Design the top end of a sounder pole. The pole is an aluminium tube 22.2 mm across outside, with 2 mm walls, that slides up and down in a hand clamp. Its cable, 5 mm thick, runs down inside and has to come out at the top without rubbing on the sawn edge.

The part also has to stop the pole from dropping through if someone slackens the clamp over deep water. The clamp's upper end is a flat ring 38 mm across, whose bore opens to 24.3 mm at the chamfer. Pole, sounder and cap weigh about 1 kg. Measure from the tube's sawn end. Nothing stands close enough above or beside the pole to limit you. It lives in spray and sun. One per boat, ten boats a year.

The drop needs a collar larger than the clamp's 24.3 mm mouth, and glue that keeps it on, for the falling pole pulls straight out of the cap. At 30 mm across, the cap lands on the flat ring and stays within its 38 mm. The load is only 10 N plus the jolt. If 1 kg falls 0.75 m and stops within 2 mm, it pulls with about 3.7 kN on average. Cap and clamp give like springs, so the peak is about twice that, 7.4 kN, or 5.7 N/mm² over the 1,300 mm² of glue. That calls for a toughened epoxy on roughened faces; PVC pipe cement does not grip aluminium. Let the first glued pole drop into its clamp ashore before it hangs over deep water.

It is a round part, ten a year, so I turn it from PVC rod in two set-ups. PVC stands the weather and takes glue.

The cap sleeves 20 mm of the pole, with a bore of 22.4 mm that leaves 0.1 mm all round for glue, and a 1 mm lead-in at the mouth. That leaves walls of 3.8 mm. Above the tube's end lies 5 mm of solid plastic with an 8 mm hole in the middle. The cable passes there with room to move, and is held away from the tube's sharp edge. A 3 mm chamfer takes off the upper corner.

CAD program (build123d, mm):

```python
"""Pole cap."""

import math
from build123d import *

INCH = 25.4
POLE_D = 0.875 * INCH
POLE_CAP_D, POLE_CAP_L, POLE_CAP_GRIP, POLE_CAP_HOLE = 30, 25, 20, 8
Z = Vector(0, 0, 1)


def outline(points):
    """A face through points; a third number is the radius of the arc that leads to the point, positive if it turns left."""
    edges = []
    for a, b in zip([points[-1], *points], points):
        p, q = Vector(*a[:2]), Vector(*b[:2])
        if len(b) > 2:
            sag = b[2] - math.copysign(math.sqrt(max(b[2] ** 2 - (q - p).length ** 2 / 4, 0)), b[2])
            edges.append(Edge.make_three_point_arc(p, (p + q) / 2 + (q - p).normalized().cross(Z) * sag, q))
        elif (q - p).length > 1e-6:
            edges.append(Edge.make_line(p, q))
    face = Face(Wire(edges))
    return face if face.normal_at().Z > 0 else -face


def spin(profile, mode=Mode.ADD):
    """Revolves (radius, z) points about z; the ends are closed to the axis."""
    revolve(Plane.XZ * outline([(0, profile[0][1]), *profile, (0, profile[-1][1])]), Axis.Z, mode=mode)


POLE_CAP_PROFILE = [(POLE_CAP_D / 2 - 3, POLE_CAP_L - POLE_CAP_GRIP), (POLE_CAP_D / 2, POLE_CAP_L - POLE_CAP_GRIP - 3), (POLE_CAP_D / 2, -POLE_CAP_GRIP)]
POLE_CAP_INSIDE = [(POLE_CAP_HOLE / 2, POLE_CAP_L - POLE_CAP_GRIP), (POLE_CAP_HOLE / 2, 0), (POLE_D / 2 + 0.1, 0), (POLE_D / 2 + 0.1, 1 - POLE_CAP_GRIP), (POLE_D / 2 + 1.1, -POLE_CAP_GRIP)]

with BuildPart() as cap:
    spin(POLE_CAP_PROFILE)
    spin(POLE_CAP_INSIDE, Mode.SUBTRACT)

result = cap.part
```
